The waitress figure wears a red bow tie with a collar. It hides nothing mechanical, but guests see it from half a metre, so it must read as folded cloth.

It goes on over the top of the neck, which is at most 98 mm across up there. Take height 0 at the collar's lower edge. The neck is an oval with half axes (across x deep) of 66 x 55 mm at 0 and 54 x 50 at 25, where the collar ends. Between the two it is slightly hollow, by about 1 mm at the sides. Below, it spreads into the chest: 80 x 59 at -14 and 100 x 64 at -24. The bow's middle sits at height 11, 63 mm ahead of the neck's axis, leaning back by 12°. Keep it within 120 mm wide and 80 high. It carries only itself, and is wiped with a damp cloth. We need 150 a year.

Creases, a hollow back and a closed collar in one piece would need a complicated mould, and 150 a year won't pay for it. Sintered PA12 takes the shape as it is, and red paint covers the grain.

The collar is an oval band that follows the neck's taper, with its outside 3 mm off the neck at both edges. Of that, 0.15 mm is for glue, so the wall is 2.85 mm measured level, and 2.6 mm square to the slope at the sides. The band is straight where the neck is hollow, so the gap opens to about 1 mm halfway up the sides: bond it with a gap-filling epoxy. It slides down from above and stops where the neck widens, so it finds its own height. The bow grows from its front, and its back is cut to the neck's shape.

The wings are 17 mm thick with 7 mm rounded front edges. Pockets behind leave 6 mm, to save powder and weight. Two creases fan out over each wing and deepen outward, as gathered cloth does; over the pockets at least about 2.5 mm remains. The knot stands 5 mm ahead of the wings, with two shallow folds across it.

The part in build123d (millimetres):

```python
"""Bow tie. Heights count from the floor under the robot: the brief's height 0 is at z = 1232. The front is toward -y."""

import math
from build123d import *

WALL = 3
BOND = 0.15
NECK_Z = 1218
NECK_TOP = 1299
COLLAR = ((1232, 66, 55), (1257, 54, 50))  # height and half axes of the neck under the collar
BOW_Z, BOW_Y, BOW_T, BOW_LEAN = 1243, -63, 17, 12
BOW_WING = ((0, 20), (47, 38), (50, 6), (56, -24), (36, -40), (0, -21))
BOW_CREASES, CREASE_R, CREASE_FALL, KNOT_CREASES = (19, -17), 9, 4, (11, -2)  # two fan out over each wing, so many degrees up, and deepen; two cross the knot
LOW = (Align.CENTER, Align.CENTER, Align.MIN)


def heading(turn, rise=0):
    """The direction so many degrees round from +x, and up."""
    turn, rise = math.radians(turn), math.radians(rise)
    return Vector(math.cos(turn) * math.cos(rise), math.sin(turn) * math.cos(rise), math.sin(rise))


def oval_loft(rows):
    """A straight-sided solid through ellipses: height, half width, half depth."""
    with BuildPart() as solid:
        for z, a, b in rows:
            with BuildSketch(Plane.XY.offset(z)):
                Ellipse(a, b)
        loft(ruled=True)
    return solid.part


def bow():
    """Wings and knot, lying on their backs."""
    with BuildPart() as wings:
        with BuildSketch() as outline:
            Polygon(*[(-x, y) for x, y in BOW_WING], *BOW_WING[-2:0:-1], align=None)
            fillet(outline.vertices().filter_by(lambda v: v.Y > 30), 8)
            fillet(outline.vertices().filter_by(lambda v: v.Y < 10 and abs(v.X) > 30), 14)
        extrude(amount=BOW_T)
        fillet(wings.faces().sort_by(Axis.Z)[-1].edges(), 7)
        for turn in (*BOW_CREASES, *(180 - turn for turn in BOW_CREASES)):
            with Locations(Plane((0, 0, BOW_T + CREASE_R), x_dir=heading(turn, 90 - CREASE_FALL), z_dir=heading(turn, -CREASE_FALL))):
                Cylinder(CREASE_R, 70, align=LOW, mode=Mode.SUBTRACT)
        with BuildSketch():  # hollow backs
            with Locations((30, 0), (-30, 0)):
                RectangleRounded(32, 44, 8)
        extrude(amount=BOW_T - 6, mode=Mode.SUBTRACT)
    with BuildPart() as knot:
        with Locations((0, 0, -11)):
            Box(21, 46, BOW_T + 16, align=LOW)
        fillet(knot.edges(), 8)
        with Locations([Location((0, y, BOW_T + 4 + CREASE_R / 2), (0, 90, 0)) for y in KNOT_CREASES]):
            Cylinder(CREASE_R / 2, 30, rotation=(0, 0, 180), mode=Mode.SUBTRACT)
    return wings.part + knot.part


with BuildPart() as tie:
    add(oval_loft([(z, a + WALL, b + WALL) for z, a, b in COLLAR]))
    with Locations(Location((0, BOW_Y, BOW_Z), (90 - BOW_LEAN, 0, 0))):
        add(bow())
    add(oval_loft([(NECK_Z - 5, 90, 63), *((z, a + BOND, b + BOND) for z, a, b in COLLAR), (NECK_TOP, 52, 51)]), mode=Mode.SUBTRACT)

result = tie.part
```
